Front end plate of a spring can that balances a robot's arm. Three nested springs push against it from inside, and a pull rod slides out through its middle.

All heights are in mm, outward from the joint face with the can.
- Can: mouth 250 H7, 7 deep; eight M12 on a 274 circle.
- Springs, outside diameters 236, 186 and 142: their ends sit at 4, 12 and 20, and must stay centred without rubbing each other.
- Rod: 50 across, in a bought bush 55 outside and 40 long.
- Spring force: 9 kN with the arm upright, which is the least, 20.5 kN at full working stroke, about 22.5 kN in a hard run into the arm's stop.
- The can swings in dusty air.

We need 1,500 a year.

The plate is a lid under a push that swings between 9 and 20.5 kN, with stepped seats inside and a long guide in its middle. A ductile-iron sand casting gives this domed form close to size, and most of the machining lies on one axis.

Each spring sits in its own cup, 4 mm wider than the spring: 240, 190 and 146 mm. The cups are 8 or 9 mm deep, enough to hold the coils apart. The outside rises in a dome as the cups step outward, so about 20 mm of iron or more stays behind each seat.

The dome ends in a 100 mm nose, which together with a collar on the inside supports the bush over its full 40 mm. A 5 mm spigot, 0.14 mm under the can's mouth, centres the plate and so the rod.

Without a wiper, the rod would carry dust into the bush. So the nose's end has a seat 60 mm across and 10 deep for a pressed-in wiper 50 x 60 x 7. Between that seat, whose floor is at 50, and the inner spring's seat at 20 only 30 mm are left for the 40 mm bush. So the bush sits from 10 to 50, and a collar round the bore, 80 mm across and rising 10 mm inward from the inner spring's seat, holds its inner end. That spring is 142 - 2 x 13 = 116 mm wide inside, so the collar stands 18 mm clear of it.

Eight M12 screws hold it. In a hard run each takes 22.5 / 8 = 2.8 kN from the springs.

The springs never go slack: they push with 9 kN even with the arm upright, and throw the plate off when the screws' last threads let go. A bare plate wouldn't warn of this, so raised cast letters, about 10 mm high, run round the nose on the dome: "LOADED SPRINGS - OPEN ONLY UNDER A PRESS".

The part in build123d (millimetres):

```python
"""Balancer plate."""

import math
from functools import cache
from typing import NamedTuple
from build123d import *

FLIP = Rot(180, 0, 0)
CUT = Mode.SUBTRACT
STOCK = 3  # machining allowance of castings
FACING_CORNER = 9.5
LEAD = 0.8  # lead-in of seats and spigots
EASY_PLAY = 0.14
PITCH = {4: 0.7, 5: 0.8, 6: 1, 8: 1.25, 10: 1.5, 12: 1.75, 16: 2, 20: 2.5, 30: 2}
TAP_DRILL = {4: 3.3, 5: 4.2, 6: 5, 8: 6.8, 10: 8.5, 12: 10.2, 16: 14, 20: 17.5, 30: 28}
CLEAR = {4: 4.5, 5: 5.5, 6: 6.6, 8: 9, 10: 11, 12: 13.5, 16: 17.5}  # ISO 273
HEAD = {4: 7, 5: 8.5, 6: 10, 8: 13, 10: 16, 12: 18, 16: 24}  # ISO 4762


def polar(radius, angle):
    return radius * math.cos(math.radians(angle)), radius * math.sin(math.radians(angle))


def ring(radius, count, first=0):
    return [polar(radius, first + 360 * k / count) for k in range(count)]


class Holes(NamedTuple):
    """Like holes that run down from a face: drilled, tapped, reamed, or flat (a counterbore or spot face)."""
    place: Location
    spots: list
    d: float
    depth: float
    kind: str = "drilled"
    blind: bool = False


class Seat(NamedTuple):
    """A machined bore that runs down from a face."""
    place: Location
    d: float
    depth: float
    lead: float = LEAD


class Facing(NamedTuple):
    """A machined face: a diameter, or a length and a width; a spigot may stand in its middle."""
    place: Location
    size: object
    spigot: float = 0
    height: float = STOCK + 2


class Bolts(NamedTuple):
    """Cap screws across a joint face; z points toward the heads, which bear at grip."""
    place: Location
    spots: list
    size: int
    length: int
    grip: float

    def on(self, place=Location()):
        return self._replace(place=place)

    def tapped(self, through=0):
        return Holes(self.place, self.spots, self.size, through or math.ceil(self.length - self.grip + 2 * PITCH[self.size]), "tapped", not through)

    def clear(self):
        return Holes(self.place * Pos(Z=self.grip), self.spots, CLEAR[self.size], self.grip + 1)

    def passed(self, depth):
        return Holes(self.place, self.spots, CLEAR[self.size], depth)

    def sunk(self, depth=STOCK + 1, play=2):
        return Holes(self.place * Pos(Z=self.grip + depth), self.spots, HEAD[self.size] + play, depth, "flat")


CAN_D = 304
CAN_FRONT = 405
CAN_MOUTH = 250
CAN_PLATE_T = 24
ROD_BUSH = (50, 55, 40)
OUTER_SPRING, MIDDLE_SPRING, INNER_SPRING = NEST = (236, 20, 7.5, 690), (186, 17, 9.5, 640), (142, 13, 13, 660)
SPRING_STEP = 8
SPRING_CUPS = [outside + 4 for outside, *_ in NEST]
CAN_BOLTS = Bolts(Pos(Z=CAN_FRONT), ring(137, 8, 22.5), 12, 45, CAN_PLATE_T)


def outline(points):
    """A face through corners (x, y) or (x, y, fillet radius)."""
    with BuildSketch(mode=Mode.PRIVATE) as sketch:
        turn = sum(a[0] * b[1] - b[0] * a[1] for a, b in zip(points, [*points[1:], points[0]]))
        Polygon(*[p[:2] for p in (points if turn > 0 else points[::-1])], align=None)
        for x, y, radius in (p for p in points if len(p) == 3):
            fillet(sketch.vertices().sort_by_distance((x, y, 0))[0], radius)
    return sketch.face()


def oblong(x0, x1, y0, y1, radius=0):
    return [(x, y, radius) if radius else (x, y) for x, y in ((x0, y0), (x1, y0), (x1, y1), (x0, y1))]


def centred(length, width, radius=0):
    return oblong(-length / 2, length / 2, -width / 2, width / 2, radius)


def pad(points, place, start, end, edge=0, taper=0, mode=Mode.ADD):
    """Extrudes an outline along the z of a place, or of several; edge rounds both rims, or each by its own radius."""
    with BuildPart(mode=Mode.PRIVATE) as feature:
        extrude(outline(points), end - start, taper=taper)
        for rim, radius in zip((0, -1), edge if isinstance(edge, tuple) else (edge, edge)):
            if radius:
                fillet(feature.edges().group_by(Axis.Z)[rim], radius)
    add([one * Pos(Z=start) * feature.solid() for one in (place if isinstance(place, list) else [place])], mode=mode)


def turned(points, place=Location(), mode=Mode.ADD, arc=360):
    """Revolves a profile of (radius, z) about the z of place."""
    revolve(place * Plane.XZ.location * outline(points), Axis.Z.located(place), arc, mode=mode)


def boss(place, d, start, end, spots=((0, 0),), mode=Mode.ADD):
    with Locations(*[place * Pos(x, y, (start + end) / 2) for x, y in spots]):
        Cylinder(d / 2, end - start, mode=mode)


def cutters(cut):
    """The solids that a machined feature takes away."""
    with BuildPart(mode=Mode.PRIVATE) as tool:
        if isinstance(cut, Facing) and isinstance(cut.size, tuple):
            pad(centred(*cut.size, FACING_CORNER), Location(), 0, cut.height)
        elif isinstance(cut, Facing):
            turned(oblong(cut.spigot / 2, cut.size / 2, 0, cut.height))
        elif isinstance(cut, Seat) and cut.lead:
            turned([(0, 0), (0, -cut.depth), (cut.d / 2, -cut.depth), (cut.d / 2, -cut.lead), (cut.d / 2 + cut.lead, 0)])
        elif isinstance(cut, Holes) and cut.blind:
            core, deep = pilot_hole(cut)
            turned([(0, 0), (0, -deep - 0.3 * core), (core / 2, -deep), (core / 2, -cut.depth), (cut.d / 2, -cut.depth), (cut.d / 2, 0)])
        else:
            boss(Location(), cut.d, -cut.depth, 0)
    return [cut.place * Pos(x, y) * tool.solid() for x, y in (cut.spots if isinstance(cut, Holes) else [(0, 0)])]


def pilot_hole(holes):
    """Diameter and depth of the drill ahead of a tap or reamer."""
    if holes.kind in ("drilled", "flat"):
        return holes.d, holes.depth
    if holes.kind == "tapped":
        return TAP_DRILL[holes.d], holes.depth + 2 * PITCH[holes.d] * holes.blind
    under, deeper = (0.17, 1.5) if holes.d < 13 else (0.5, 0.5)
    return round(holes.d - under, 1), holes.depth + deeper * holes.blind


def machine(cuts, place=Location()):
    """Faces, then seats, then holes."""
    for kind in (Facing, Seat, Holes):
        if tools := [place * tool for cut in cuts if isinstance(cut, kind) for tool in cutters(cut)]:
            add(tools, mode=CUT)


PLATE_SPIGOT, PLATE_STEPS = 5, [4 + n * SPRING_STEP for n in range(len(NEST))]
WIPER_SEAT, COLLAR_D = (60, 10), 80  # the wiper takes the nose's end, so a collar inside the inner spring holds the bush as much further in
BUSH_IN = PLATE_STEPS[-1] - WIPER_SEAT[1]
CAN_PLATE_CUTS = [Facing(Pos(Z=-PLATE_SPIGOT) * FLIP, CAN_MOUTH + 14), Facing(FLIP, CAN_D + 28, CAN_MOUTH - EASY_PLAY, PLATE_SPIGOT + STOCK),
                  *[Facing(Pos(Z=floor) * FLIP, d, COLLAR_D, floor - mouth) for d, mouth, floor in zip(SPRING_CUPS, [-PLATE_SPIGOT, *PLATE_STEPS], PLATE_STEPS)],  # the cups, round the collar
                  Facing(Pos(Z=BUSH_IN) * FLIP, COLLAR_D + 8), Seat(Pos(Z=BUSH_IN) * FLIP, ROD_BUSH[1], ROD_BUSH[2] + 1),
                  Seat(Pos(Z=PLATE_STEPS[-1] + ROD_BUSH[2]), *WIPER_SEAT), CAN_BOLTS.on().sunk(), CAN_BOLTS.on().clear()]

WARNING, LETTER_STEP, STROKE = "LOADED SPRINGS - OPEN ONLY UNDER A PRESS", 8.5, 1.6  # the step is in degrees
LETTERS = {  # strokes between the points xy of a grid, 2 wide and 4 high
    "A": "00 04 24 20,02 22", "D": "00 04 14 23 21 10 00", "E": "24 04 00 20,02 22", "G": "24 04 00 20 22 12", "I": "10 14", "L": "04 00 20", "N": "00 04 20 24",
    "O": "00 04 24 20 00", "P": "00 04 24 22 02", "R": "00 04 24 22 02 20", "S": "24 04 02 22 20 00", "U": "04 00 20 24", "Y": "04 12 24,12 10", "-": "02 22", " ": ""}


def raised_letters(text, radius, z):
    """Cast letters on a face at z, with their feet on a circle; each stroke is a bar."""
    bars = {}
    for n, letter in enumerate(text):
        for line in LETTERS[letter].split(","):
            spots = [(2 * int(x) - 2, radius + 2 * int(y)) for x, y in line.split()]
            for (x0, y0), (x1, y1) in zip(spots, spots[1:]):
                square = x0 == x1 or y0 == y1  # these overlap at the corners
                length = round(math.hypot(x1 - x0, y1 - y0) + STROKE * square, 3)
                place = Rot(Z=-LETTER_STEP * n) * Pos((x0 + x1) / 2, (y0 + y1) / 2) * Rot(Z=math.degrees(math.atan2(y1 - y0, x1 - x0)))
                bars.setdefault(length, []).append(place)
    for length, places in bars.items():
        pad(centred(length, STROKE), places, z - 1, z + 1)


def collar_flats(start, end):
    """The can's collar and its plate are flat on both sides."""
    sides, flat = [Location(), Rot(Z=180)], CAN_D / 2 - 1
    pad([(-76, flat - 20), (76, flat - 20), (54, flat + 1), (-54, flat + 1)], sides, start, end)
    pad(oblong(-60, 60, flat, CAN_D), sides, start - 20, end + 4, mode=CUT)


@cache
def can_plate_casting():
    with BuildPart() as plate:
        cups = [(d / 2 - STOCK, z - STOCK) for d, *ends in zip(SPRING_CUPS, [-PLATE_SPIGOT, *PLATE_STEPS], PLATE_STEPS) for z in ends]
        core, nose = ROD_BUSH[1] / 2 - STOCK, PLATE_STEPS[-1] + ROD_BUSH[2]
        turned([(core, BUSH_IN - STOCK), (COLLAR_D / 2 + STOCK, BUSH_IN - STOCK), (COLLAR_D / 2 + STOCK, PLATE_STEPS[-1] - STOCK), *cups[::-1], (128, -PLATE_SPIGOT - STOCK), (128.5, -STOCK), (CAN_D / 2 + 2, -STOCK), (CAN_D / 2 + 1, CAN_PLATE_T + 2, 4),
                (118, CAN_PLATE_T + 2, 10), (70, 40, 10), (51, 40, 4), (50, nose, 3), (core, nose)])
        collar_flats(-STOCK, CAN_PLATE_T + 2)
        raised_letters(WARNING, 58, 40)  # on the flat top of the dome, round the nose
    return plate.part


with BuildPart() as plate:
    add(can_plate_casting())
    machine(CAN_PLATE_CUTS)

result = plate.part
```
